- Holds a drone's folding arm up while the craft stands on the ground; in flight, thrust keeps the joint shut.
- Must engage by itself as the arm is raised, and open under a gloved thumb.
- Datum: its own 4 mm pivot pin, carried by the arm; x outward, z up, mm.
- Catch: a fixed 4 mm steel pin at x = -13, z = 0. A 4 mm fin supports the pin's middle and stands 15 above it.
- Room: a slot 16.4 wide with its floor at z = -8.
- A 5 mm spring pushes up at x = 8, its top at z = -0.5.
- Pull at the catch: 110 N in a 2 g landing. It must not work loose in transport.
- Mud and spray; 600 a year.

Since the arm must latch without a hand on the hook, the nose has a sloping underside that rides up over the catch pin. Behind it the hook's face is undercut by 5°, so a pull draws the latch further shut.

It is 16 mm wide, 0.2 mm clear each side. A 5.4 mm slot splits the nose into two prongs that pass the fin. Above the catch the prongs are 3 mm thick and 10.6 mm wide together. The 110 N pull acts 4.5 mm below their middle and makes about 35 MPa in tension and bending. I use 7075 more for its hardness, as the nose rubs on steel each time.

The tail reaches 19 mm outboard for the thumb, with a shallow pocket below to keep the spring in place. A toe rests on the slot's floor when shut. The outline and pin hole are milled from the side, the slot from below.

The model, in CadQuery:

```python
"""Latch."""

import math
import cadquery as cq

PIN_D = 4
PIN_Z = 57
CATCH_X = -5
LATCH_X = 8
LUG_FLOOR = 49
LATCH_W = 16
LATCH_PLAY = 0.2
LATCH_SLOT = 5.4
LATCH_SLOT_END = -6
TAIL_L, TAIL_UNDER, NOSE_L, LATCH_H, BARB, THROAT_H, UNDERCUT = 19, 2, 22, 6, 2.2, 3, 5
SPRING_X = 16
SPRING_Z = 44.5
SPRING_FITTED = 12
SPRING_SEAT = 6


def outline(plane, corners):
    """A closed wire through (x, y) or (x, y, radius) corners."""
    points, spots = [cq.Vector(*c[:2]) for c in corners], []
    for k, c in enumerate(corners):
        p, radius = points[k], c[2] if len(c) > 2 else 0
        a, b = (points[k - 1] - p).normalized(), (points[(k + 1) % len(points)] - p).normalized()
        half = a.getAngle(b) / 2
        run = radius / math.tan(half)
        middle = p + (a + b).normalized() * (radius / math.sin(half) - radius)
        spots.append((p + a * run, middle if radius else None, p + b * run))
    wire = cq.Workplane(plane).moveTo(spots[-1][2].x, spots[-1][2].y)
    for start, middle, end in spots:
        wire = wire.lineTo(start.x, start.y)
        if middle is not None:
            wire = wire.threePointArc((middle.x, middle.y), (end.x, end.y))
    return wire.close()


def latch_side():
    """A hook about its pin: the ramp rides over the catch pin, the undercut draws it shut under load, the toe stops it shut and the tail stops it open."""
    throat, toe = PIN_D / 2 + LATCH_PLAY, LUG_FLOOR - PIN_Z
    barb, lean = CATCH_X - LATCH_X - throat, math.tan(math.radians(UNDERCUT))
    return outline("XZ", [
        (-NOSE_L, 3, 0.5), (barb - 1, -BARB, 0.5), (barb + BARB * lean, -BARB),
        (barb - THROAT_H * lean, THROAT_H, throat), (-7.5, THROAT_H, throat),
        (-5, toe), (-2, toe), (4, -TAIL_UNDER, 3),
        (TAIL_L, -TAIL_UNDER, 1), (TAIL_L, LATCH_H, 1.5), (TAIL_L - 7, LATCH_H - 2, 8),
        (-3, LATCH_H, 10), (barb - 3, LATCH_H, 3),
    ])


toe = LUG_FLOOR - PIN_Z

body = (
    latch_side()
    .moveTo(0, 0)
    .circle(PIN_D / 2 + 0.05)
    .extrude(LATCH_W / 2, both=True)
)

slot = (
    cq.Workplane("XY", origin=(LATCH_SLOT_END - NOSE_L / 2, 0, toe))
    .slot2D(NOSE_L, LATCH_SLOT)
    .extrude(LATCH_H - toe)
)

spring_seat = (
    cq.Workplane("XY", origin=(SPRING_X - LATCH_X, 0, SPRING_Z + SPRING_FITTED - PIN_Z))
    .circle(SPRING_SEAT / 2)
    .extrude(-LATCH_H)
)

result = body.cut(slot).cut(spring_seat)
```
